- Anchors one end of a flat band of hoses and leads that rolls back and forth over 360 mm inside a robot's arm.
- Each end of the band has one: on the arm's wall and on the moving head. At both the band lies above the screw and the tie behind it, but the two mounting faces look opposite ways.
- Measured from the mounting face and its single M3 thread: the band is 12 wide and 2 thick, covers 2.5 to 14.5 mm from the face, and its middle plane passes 5.8 mm from the screw's axis.
- A cable tie of 2.5 x 0.8 mm holds the band, 6.5 mm along it from the screw.
- Worst load: the band snags and the head's drive pulls with 65 N.
- The band must not be kinked where it leaves.
- 400 a year.

Four hundred small blocks a year, with a cross slot and a deep counterbore, suit printing in PA12 powder: no tool, and no supports to clean out of the slot.

Without its peg the block is 15 x 9.6 x 14.5 mm. It is the same on both sides of the screw, with faces at ±4.8, so one piece serves on either mounting face. Its edges have a radius of 2, which spares the band where it leaves.

The tie passes through a slot of 3 x 1.3 mm close to the mounting face, and so pulls the band against the saddle over its full width.

The screw's head sits 5 mm above the face in a 6.2 mm counterbore, out of the band's way. A 65 N pull acts 8.5 mm from the face and tips the block about its near edge, 5 mm from the screw. That loads the screw with 110 N, and the nylon under its head with about 7.5 MPa.

The same pull passes 5.8 mm beside the screw and twists the block about it with 0.38 N m. To resist that by friction alone, at a coefficient of 0.2, some 4 mm out under the block and 2 mm out under the head, takes a lasting clamp of about 310 N. That is 21 MPa on the nylon, which creeps and lets the clamp go, so a block held by its screw only can turn and kink the band. A peg on the mounting face therefore stops it, 4 mm thick and 2 mm long, 6.5 mm from the screw under the tie's slot. The peg takes 58 N, under 5 MPa in shear.

The designers of the arm and of the head are asked for a 4.3 mm hole for the peg, 6.5 mm from the M3 thread on the tie's side. In the arm it goes right through the wall, which is only 3 mm thick; in the head it is 2.5 mm deep.

CAD program (CadQuery, mm):

```python
"""Band saddle."""

import cadquery as cq


def both(half, middle=0):
    return middle - half, middle + half


CLEAR = {2.5: 2.9, 3: 3.4, 4: 4.5, 5: 5.5, 6: 6.6, 8: 9}
BAND_WIDTH = 12
SADDLE, SADDLE_SEAT, TIE, TIE_AT = ((-5, 10), both(4.8), (0, 14.5)), 5, (2.5, 0.8), 6.5  # a tie straps each end of the band to a saddle
SADDLE_PEG = (4, 2)  # diameter and length; its hole in the mounting face is 4.3 wide


def make_band_saddle():
    """It is screwed on at z = 0, where a peg keeps it from turning about the screw. The band lies across its rounded back, and the tie passes through the slot at its root."""
    x, y, (_, length) = SADDLE
    width = y[1] - y[0]
    peg = cq.Workplane("XY").center(TIE_AT, 0).circle(SADDLE_PEG[0] / 2).extrude(-SADDLE_PEG[1])
    slot = (
        cq.Workplane("XY", origin=(TIE_AT, 0, length - BAND_WIDTH))
        .rect(TIE[0] + 0.5, width)
        .extrude(-(TIE[1] + 0.5))
    )
    return (
        cq.Workplane("XY")
        .center(sum(x) / 2, sum(y) / 2)
        .rect(x[1] - x[0], width)
        .extrude(length)
        .edges("|Z")
        .fillet(2)
        .union(peg)
        .cut(slot)
        .faces(">Z")
        .workplane(origin=(0, 0, 0))
        .cboreHole(CLEAR[3], 6.2, length - SADDLE_SEAT)
    )


result = make_band_saddle()
```
